- Stiffens one side of a hollow brush lance where a window for the brushes has cut its top away. Distances are ahead of and below the lance's hinge.
- The wall it joins is 2 mm stainless sheet, inner face 47 from the lance's middle. The window runs from 206 to 512 ahead; its sill is 31 below.
- Brush: 70 mm diameter, axis at hinge height, 29 from the middle.
- Floor plate: upper face 55 below, held by M4 screws 42 from the middle, at 203, 318, 335 and 470 ahead.
- An M5 screw crosses at 194 ahead, 42 below, into a block beside the rail.
- Load: 400 N upward at the tip, 575 ahead, shared by two rails.
- Wet, disinfectant.
- 200 a year, two per robot.

Along the window, the bending moment is greatest at the rear: 400 N × 0.372 m = 149 N m, or 74 N m for each rail. The brush and the floor leave about 20 mm of height, so the section has to come from thickness. A bar of 10 by 20 mm, less the M4 hole at that spot, has a modulus of about 450 mm³. That gives 165 MPa, under the roughly 205 MPa that annealed 316 bears.

I laser it from 10 mm plate in 316, which welds to the wall without a rust line. At 35 mm below the hinge its inner edge just clears the brush.

It runs from 508 back to 130, well past the window, so the load can pass into the full section behind. Ahead of 300 the top slopes down until 10 mm of height is left, because the moment falls toward the tip. Four M4 threads, 10 mm deep, hold the floor, and a 5.5 mm hole lets the block's screw through.

The part in FreeCAD (millimetres):

```python
"""Lance rail. The hinge's axis is at x = 0, y = 0; ahead is -x and up is +y. The thickness lies along z, from 0 to 10."""

import FreeCAD as App
import Part
from FreeCAD import Vector

CLEAR = {3: 3.4, 4: 4.5, 5: 5.5, 6: 6.6, 8: 9, 10: 11, 12: 13.5, 16: 17.5}


def grid(us, vs, at=(0, 0)):
    return [(at[0] + u, at[1] + v) for u in us for v in vs]


SHEET_T = 2
LANCE_HALF = 49
LANCE_LOW = -57
GEAR_SCREWS = [(-194, -12), (-194, -42)]
RAIL_X, RAIL_Y, RAIL_TOP, RAIL_TAPER = (-508, -130), 37, -35, (-300, -45)
RAIL_SCREWS = grid((-470, -335, -318, -203), (42,))

INNER_HALF = LANCE_HALF - SHEET_T
INNER_LOW = LANCE_LOW + SHEET_T
RAIL_W = INNER_HALF - RAIL_Y
RAIL_TAPS = [(x, RAIL_W / 2) for x, _ in RAIL_SCREWS]


def rail_face():
    (front, back), (knee, tip) = RAIL_X, RAIL_TAPER
    corners = [(front, INNER_LOW), (back, INNER_LOW), (back, RAIL_TOP), (knee, RAIL_TOP), (front, tip)]
    points = [Vector(x, y, 0) for x, y in corners]
    return Part.Face(Part.makePolygon(points + points[:1]))


rail = rail_face().extrude(Vector(0, 0, RAIL_W))
holes = [Part.makeCylinder(CLEAR[5] / 2, RAIL_W, Vector(x, y, 0)) for x, y in GEAR_SCREWS[1:]]
holes += [Part.makeCylinder(4 / 2, 10, Vector(x, INNER_LOW, z), Vector(0, 1, 0)) for x, z in RAIL_TAPS]
rail = rail.cut(holes)

result = rail
Part.show(result)
```
